We need the body that turns on a robot arm's base and carries its shoulder joint. z = 0 is the Ø188 seam below; keep 0.5 mm clear there. Angles count from the front, anticlockwise seen from below.

- **Drive inside:** Ø172 to z = 14, Ø170 to z = 82, a flange Ø166 to z = 97, then Ø130. The flange's upper face has 12 M8 threads on Ø150 from 19°, and four 8 mm dowels from 10.5°, standing out 7.
- **Mouth:** a pressed-in seal, Ø176, from z = 1 to 5.
- **Front, 105 from the axis, centred at z = 115:** the shoulder's flange, with a spigot Ø130 × 3, screw heads within Ø123 that stand 8 out of the spigot, 14 M8 threads on Ø150 (one level with the centre) and an 8 mm dowel at the bottom. Its screws go in from the back.
- **Back, also at 105:** a cover with a Ø166 spigot and four M4 on Ø177, the first level with the centre.
- **Top, z = 215:** a cap for a Ø166 bore, four M3 on Ø177 from 45°.
- **Zero marks:** notches 2 wide and 3 deep in the Ø188 edge, at the back of the seam below and at the bottom of the front face. They meet the neighbours' marks in the middle of each joint's range.

Either joint gives 1500 N m at its peak. Yearly need: 600.

Two joints meet here at right angles, so the body is a barrel of Ø188 with a branch in front and an open one behind. Blended crotches avoid sharp corners under 1500 N m. A356, gravity die cast, suits the closed shape and 600 a year. The barrel's wall is 8 mm as cast, and 7 where the bore is cut to Ø174 to clear the drive.

The drive hangs on a ledge 11 thick. Between two open branches a plain ring would have no wall to hold it, so the ledge becomes a deck that joins both flanks from end to end. Its top is flat at z = 108: the Ø13 heads of the screws at z = 115 pass 0.5 above it.

The dowels' holes are reamed to 8.1, since the Ø130 bore locates the drive and the dowels only bear torque. They are blind, so a loose dowel stays in. The front web is 12 thick, with a machined land under the screw heads. The rear opening of Ø166 lets a long key reach all 14, before the drive goes in.

CAD program (FreeCAD, mm):

```python
"""Turret housing."""

import math
import FreeCAD as App
import Part
from FreeCAD import Vector

GAP = 0.5  # seam between links that turn on each other
DOWEL_PLAY = 0.1  # of a dowel that only bears torque, where a pilot or another dowel locates
LEAD = 0.5  # lead-in chamfer
EDGE = 0.4  # break of a cut edge that a hand meets
LINK_WEB = 12  # web that the screws into an output flange pass
RIM_DEPTH = 11  # thick rim that takes a cap's screws
PILOT_L, HAUNCH = 3, 3
GAP_SEAL_Z, GAP_SEAL_W = 1, 4  # its room, between the housing's mouth and the flange
DRIVE_DOWELS, DRIVE_DOWEL_ANGLE, MOUNT_ANGLE = 4, 10.5, 19  # between two of the reducer's screws
LEDGE_BACKING = 4  # from a dowel's end to the back of the ledge
PITCH = {2.5: 0.45, 3: 0.5, 4: 0.7, 5: 0.8, 6: 1, 8: 1.25, 10: 1.5, 12: 1, 17: 0.5, 22: 0.75, 25: 1.5}
CLEARANCE = {2.5: 2.9, 3: 3.4, 4: 4.5, 5: 5.5, 6: 6.6, 8: 9, 10: 11}

# The shoulder's size of joint. Its z runs along the axis from the output seam to the cap; its branch points to +x.
d = 188
seam = 115  # from the output seam to the branch's axis
cap = 105  # from there to the cap's face
crotch = 8  # the blend between barrel and branch: its radius in the crotch,
crown = 30  # and its reach on the flank
lid = 5  # thickness of the cap ring
cap_circle = 177
cap_m = 3
wall = 8
mouth = 176
rim = 166
ledge_t = 11
pilot = 130
m = 8  # thread of the link, mount and reducer screws
circle = 150  # of the link and mount screws
dowel = 8
flange_t = 14
gear_l = 68
mount_d = 166
mount_t = 15
sleeve_d = 130

top = seam + cap - lid
ledge_z = flange_t + gear_l + mount_t
drive_room = mouth - 2  # machined bore behind the gap seal

branch = 105  # from the joint's axis to the face
web = LINK_WEB


def up(z):
    return App.Placement(Vector(0, 0, z), App.Rotation())


def down(z):
    return App.Placement(Vector(0, 0, z), App.Rotation(Vector(1, 0, 0), 180))


def polar(r, angle, z=0):
    return Vector(r * math.cos(math.radians(angle)), r * math.sin(math.radians(angle)), z)


FRONT = App.Rotation(Vector(0, 1, 0), Vector(0, 0, 1), Vector(1, 0, 0))
REAR = App.Rotation(Vector(0, -1, 0), Vector(0, 0, 1), Vector(-1, 0, 0))
BRANCH_FACE = App.Placement(Vector(branch, 0, seam), FRONT)
REAR_FACE = App.Placement(Vector(-branch, 0, seam), REAR)


def spin(*corners, on=App.Placement()):
    """Revolves a half section through corners (diameter, z) about the z axis of a plane."""
    points = [Vector(c[0] / 2, 0, c[1]) for c in corners]
    face = Part.Face(Part.makePolygon(points + points[:1]))
    return face.revolve(Vector(0, 0, 0), Vector(0, 0, 1), 360).transformed(on.toMatrix())


def drill(body, face, kind, d, depth, circle, count=1, start=0):
    """Evenly spaced holes that go into a face. kind: drill, tap (d is the thread), ream or mill."""
    steps = [(d, depth)]
    # Diameter and depth of the drill that goes before a tap or reamer.
    if kind == "tap":
        steps.append((d - PITCH[d], depth + 2.5 * PITCH[d]))
    elif kind == "ream":
        steps.append((d - 0.2, depth + 1))
    for size, length in steps:
        tools = []
        for k in range(count):
            angle = start + 360 * k / count
            spot = face * App.Placement(polar(circle / 2, angle), App.Rotation(Vector(0, 0, 1), angle))
            tools.append(Part.makeCylinder(size / 2, length, Vector(0, 0, -length)).transformed(spot.toMatrix()))
        body = body.cut(tools)
    return body


def wedge(xz):
    points = [Vector(x, -d, z) for x, z in xz]
    return Part.Face(Part.makePolygon(points + points[:1])).extrude(Vector(0, 2 * d, 0))


def tee():
    """A long barrel on z and branches of the same diameter along x, blended from the crotch to a flat on each flank."""
    r, far, q = d / 2, 1.5 * d, math.sqrt(0.5)

    def blend(w):
        """Where the blend ends, in a slice 2 w wide"""
        return crown + w * (r + crotch - crown) / r

    waist = [(-d, -blend(d)), (0, -crown), (d, -blend(d)), (d, blend(d)), (0, crown), (-d, blend(d))]
    barrel = Part.makeCylinder(r, 2 * far, Vector(0, 0, -far)).cut(wedge(waist))
    branches = Part.makePlane(2 * far, r, Vector(-far, 0, 0)).revolve(Vector(0, 0, 0), Vector(1, 0, 0), 360)
    branches = branches.cut(wedge([(z, x) for x, z in waist]))
    faces = [f for f in barrel.Faces if isinstance(f.Surface, Part.Cylinder) or abs(f.CenterOfMass.z) > far - 1]
    faces += [f for f in branches.Faces if isinstance(f.Surface, Part.Cylinder) or abs(f.CenterOfMass.x) > far - 1]

    weights = (1, q, 1)
    for flank in (r, -r):
        outline = []
        for way, side in ((1, 1), (1, -1), (-1, -1), (-1, 1)):
            net = [[Vector(way * w, y, side * blend(w)), Vector(way * w, y, side * w), Vector(way * blend(w), y, side * w)]
                   for w, y in ((r, 0), (r, flank), (0, flank))]
            surface = Part.BezierSurface()
            surface.increase(2, 2)
            for i in range(3):
                for j in range(3):
                    surface.setPole(i + 1, j + 1, net[i][j], weights[i] * weights[j])
            faces.append(surface.toShape())
            curve = Part.BezierCurve()
            curve.setPoles(net[2])
            curve.setWeight(2, q)
            outline.append(curve.toShape())
        faces.append(Part.Face(Part.Wire(outline)))

    skin = Part.makeCompound(faces)
    skin.sewShape()
    solid = Part.makeSolid(skin.Shells[0])
    if not solid.isValid():
        solid.fix(1e-6, 1e-6, 1e-3)
    return solid


def housing_skin():
    """The blended T, cut to length."""
    whole = tee().translated(Vector(0, 0, seam))
    return whole.common(Part.makeBox(2 * branch, 2 * d, top - GAP, Vector(-branch, -d, GAP)))


def pilot_seat(face, d):
    return spin((0, 0), (d + 2 * LEAD, 0), (d, -LEAD), (d, -PILOT_L - 1), (0, -PILOT_L - 1), on=face)


def lead_in(face, d, size=LEAD):
    return spin((0, 0), (d + 2 * size, 0), (d - 2 * size, -2 * size), (0, -2 * size), on=face)


def break_rim(face, d):
    return spin((d - 2 * EDGE, 0), (d + 2 * EDGE, 0), (d + 2 * EDGE, -2 * EDGE), on=face)


def web_bore(pilot):
    return pilot - 4


def rim_corners(inside, z, past):
    """A room's end under a cap: it narrows to the rim."""
    return [(inside, z - RIM_DEPTH - (inside - rim) / 2), (rim, z - RIM_DEPTH), (rim, z + past), (0, z + past)]


def ledge():
    """The ring that a drive is bolted to. Between two branches it is a deck, joined to both flanks from end to end"""
    inside = d - 2 * wall
    front, back, land, haunch_d = ledge_z, ledge_z + ledge_t, mount_d + 1, inside + 5
    # flat on top, where the shoulder's link screws pass
    deck = spin((sleeve_d, front), (land, front), (haunch_d, front - HAUNCH / 2), (2 * d, front - HAUNCH / 2),
                (2 * d, back), (sleeve_d, back))
    return deck.common(Part.makeBox(inside - 1, d, 2 * top, Vector(-(inside - 1) / 2, -d / 2, -top)))


def housing_room(past=1):
    """What is hollow in a housing"""
    inside, under = d - 2 * wall, branch - web
    barrel = spin((0, -past), (inside, -past), *rim_corners(inside, top, past))

    front = App.Placement(Vector(0, 0, seam), FRONT).toMatrix()
    hollow = Part.makeCylinder(inside / 2 - 1, under)
    hollow = hollow.makeFillet(2.5, [e for e in hollow.Edges if e.CenterOfMass.z > under - 1])
    bore = Part.makeCylinder(web_bore(pilot) / 2, branch + past)

    rear = spin((0, 0), (inside - 2, 0), *rim_corners(inside - 2, branch, past),
                on=App.Placement(Vector(0, 0, seam), REAR))
    room = barrel.fuse(hollow.fuse(bore).transformed(front)).fuse(rear)
    return room.cut(ledge())


housing = housing_skin().cut(housing_room())
housing = housing.cut(Part.makeCylinder(mouth / 2, GAP_SEAL_Z + GAP_SEAL_W))
housing = housing.cut(Part.makeCylinder(drive_room / 2, ledge_z - HAUNCH))
housing = housing.cut(pilot_seat(BRANCH_FACE, pilot))
for face, bore_d in ((down(GAP), mouth), (down(ledge_z), sleeve_d), (up(top), rim), (REAR_FACE, rim)):
    housing = housing.cut(lead_in(face, bore_d))
for face in (down(GAP), BRANCH_FACE, REAR_FACE):
    housing = housing.cut(break_rim(face, d))

# mount, cap and zero mark
housing = drill(housing, down(ledge_z), "drill", CLEARANCE[m], ledge_t, circle, 12, MOUNT_ANGLE)
housing = drill(housing, up(top), "tap", cap_m, 2.4 * cap_m, cap_circle, 4, 45)
housing = drill(housing, down(GAP), "mill", 2, 3, d, 1, 180)
# Dowels carry the torque from the circular spline through the sleeve's flange into the housing's ledge.
housing = drill(housing, down(ledge_z), "ream", m + DOWEL_PLAY, ledge_t - LEDGE_BACKING + LEAD, circle,
                DRIVE_DOWELS, DRIVE_DOWEL_ANGLE)
# rear cap
housing = drill(housing, REAR_FACE, "tap", 4, 8, cap_circle, 4)
# link, its dowel and its mark
housing = drill(housing, BRANCH_FACE, "drill", CLEARANCE[m], LINK_WEB, circle, 14)
housing = drill(housing, BRANCH_FACE, "ream", dowel, dowel + LEAD, circle, 1, 270)
housing = drill(housing, BRANCH_FACE, "mill", 2, 3, d, 1, 270)

result = housing
Part.show(result)
```
